This link carries a drone's ball-shaped camera, 52 mm across, between its roll and tilt axes. The datum is the ball's centre, y pointing backward and x along the tilt axis. The ball is cut flat at x −15 and x 20. The roll motor's output face is at y 33, and the tilt motor's back is at x −28. Both motors are 28 mm across with three M2 threads on a 16 mm circle and a 6 mm hollow shaft. The camera's leads run through both shafts, and the tilt motor's own lead leaves its back at y 9. On the other side a 13 × 4 mm bearing sits at x 22 to 26, on a stub fixed to the ball. The ball has a lug 24° wide at 14.5–17 mm radius, from x 19 to 24, in line with the lens; tilt must stop at 28° up and 93° down. For roll, the link behind has a notch below the axis at that same radius, from y 38 to 41.5; it is 110° wide, as roll must stop at 43° either way. The load is about 2 N; 300 are made a year.

The ball needs support on both sides, since a single motor would let it nod. I make a U-shaped band, 3 mm thick and 18 mm tall, 56 mm wide inside and 4 mm clear behind the ball. Round faces 28 mm across meet the motors.

Printed PA12 suits the load and lets the stops grow from the band. A finger 24° wide reaches back to y 41, into the notch that limits roll. Beside the bearing, a raised arc of 215° leaves the ball's lug its 121° of tilt.

Printed bores are not accurate enough to line up a bearing with a motor opposite. The seat is therefore 13.3 mm, and the bearing is bonded in while the stub holds it in line. A 1 mm lip stops it on the inside. The roll motor's screw heads are sunk 1 mm, and a 6 mm side hole passes the leads.

The part in CadQuery (millimetres):

```python
"""Yoke."""

import math
import cadquery as cq

M2_CLEAR = 2.4
LIP_D = 11
BEARING_D = 13
SERVO_D = 28
SERVO_L = 13
SERVO_BORE = 6
SERVO_PCD = 16
SERVO_LEAD = 9
LINK_T = 3
LINK_W = 22
YOKE_BACK = 30
BALL_LEFT = -15
BALL_RIGHT = 20
YOKE_IN = SERVO_L - BALL_LEFT
TILT_RANGE = (-25, 90)
OVERRUN = 3
LUG_HALF, LUG_T, LUG_H = 12, 2.5, 3  # degrees, and mm
IDLER_X = 22
PRINT_PLAY = 0.3


def turned(x, y, degrees):
    c, s = math.cos(math.radians(degrees)), math.sin(math.radians(degrees))
    return x * c - y * s, x * s + y * c


def ring_of(radius, count, start=0):
    return [turned(radius, 0, start + 360 * k / count) for k in range(count)]


def sector(plane, inner, outer, height, start, end):
    """Part of a ring on a plane, between two angles."""
    middle = (start + end) / 2
    return (
        cq.Workplane(plane)
        .moveTo(*turned(inner, 0, start))
        .lineTo(*turned(outer, 0, start))
        .threePointArc(turned(outer, 0, middle), turned(outer, 0, end))
        .lineTo(*turned(inner, 0, end))
        .threePointArc(turned(inner, 0, middle), turned(inner, 0, start))
        .close()
        .extrude(height)
    )


def along_x(start, end, radius):
    """A cylinder about the x axis."""
    return cq.Workplane("YZ", origin=(start, 0, 0)).circle(radius).extrude(end - start)


SERVO_HOLES = ring_of(SERVO_PCD / 2, 3, 90)
ROLL_Y = YOKE_BACK + LINK_T


def servo_face(plane, depth, lead=False):
    """The holes of a link that is screwed to a gimbal motor, about that place's z; the case's side has one for the lead."""
    holes = cq.Workplane(plane).circle(SERVO_BORE / 2).pushPoints(SERVO_HOLES).circle(M2_CLEAR / 2)
    if lead:
        holes = holes.pushPoints([(0, -SERVO_LEAD)]).circle(2)
    return holes.extrude(depth, both=True)


BACK = cq.Plane((0, YOKE_BACK, 0), (1, 0, 0), (0, 1, 0))
ROLL_MOTOR = cq.Plane((0, ROLL_Y, 0), (-1, 0, 0), (0, -1, 0))
TILT_MOTOR = cq.Plane((-YOKE_IN, 0, 0), (0, 0, 1), (1, 0, 0))
LUG_R = SERVO_D / 2 + 0.5
TILT_STOP = cq.Plane((BALL_RIGHT + 1, 0, 0), (0, -1, 0), (1, 0, 0))  # x is the line of sight


def swept(limits):
    """The arc through which a stop lug passes."""
    return limits[0] - OVERRUN - LUG_HALF, limits[1] + OVERRUN + LUG_HALF


def make_yoke():
    outer, r = YOKE_IN + LINK_T, SERVO_D / 2
    yoke = (
        cq.Workplane("XY")
        .moveTo(outer, 0)
        .lineTo(outer, ROLL_Y - 17)
        .tangentArcPoint((outer - 17, ROLL_Y), relative=False)
        .lineTo(-outer + 17, ROLL_Y)
        .tangentArcPoint((-outer, ROLL_Y - 17), relative=False)
        .lineTo(-outer, 0)
        .lineTo(-YOKE_IN, 0)
        .lineTo(-YOKE_IN, YOKE_BACK - 16)
        .tangentArcPoint((-YOKE_IN + 16, YOKE_BACK), relative=False)
        .lineTo(YOKE_IN - 16, YOKE_BACK)
        .tangentArcPoint((YOKE_IN, YOKE_BACK - 16), relative=False)
        .lineTo(YOKE_IN, 0)
        .close()
        .extrude(LINK_W / 2 - 2, both=True)
    )
    yoke = yoke.union(cq.Workplane(BACK).circle(r).extrude(LINK_T))
    for inner, length in ((r - 1, LINK_T), (LUG_R, LINK_T + SERVO_L - 8 + LUG_H)):  # the finger that stops the roll
        yoke = yoke.union(sector(BACK, inner, LUG_R + LUG_T, length, 90 - LUG_HALF, 90 + LUG_HALF))
    start, end = swept(TILT_RANGE)
    yoke = yoke.union(sector(TILT_STOP, r - 1, LUG_R + LUG_T, LUG_H, end, 360 + start))
    yoke = (
        yoke.union(along_x(-outer, -YOKE_IN, r))
        .union(along_x(BALL_RIGHT + 1, outer, r))
        .cut(along_x(IDLER_X, outer, BEARING_D / 2 + PRINT_PLAY / 2))
        .cut(along_x(BALL_RIGHT, outer, LIP_D / 2))
    )
    yoke = yoke.cut(servo_face(ROLL_MOTOR, 4)).cut(servo_face(TILT_MOTOR, 4, True))
    yoke = yoke.cut(
        cq.Workplane(ROLL_MOTOR).workplane(offset=LINK_T - 1).pushPoints(SERVO_HOLES).circle(2.2).extrude(3)
    )
    # the way of the leads
    leads = cq.Workplane("YZ", origin=(-YOKE_IN + 3, YOKE_BACK - 6, 0)).circle(3).extrude(8, both=True)
    return yoke.cut(leads)


result = make_yoke()
```
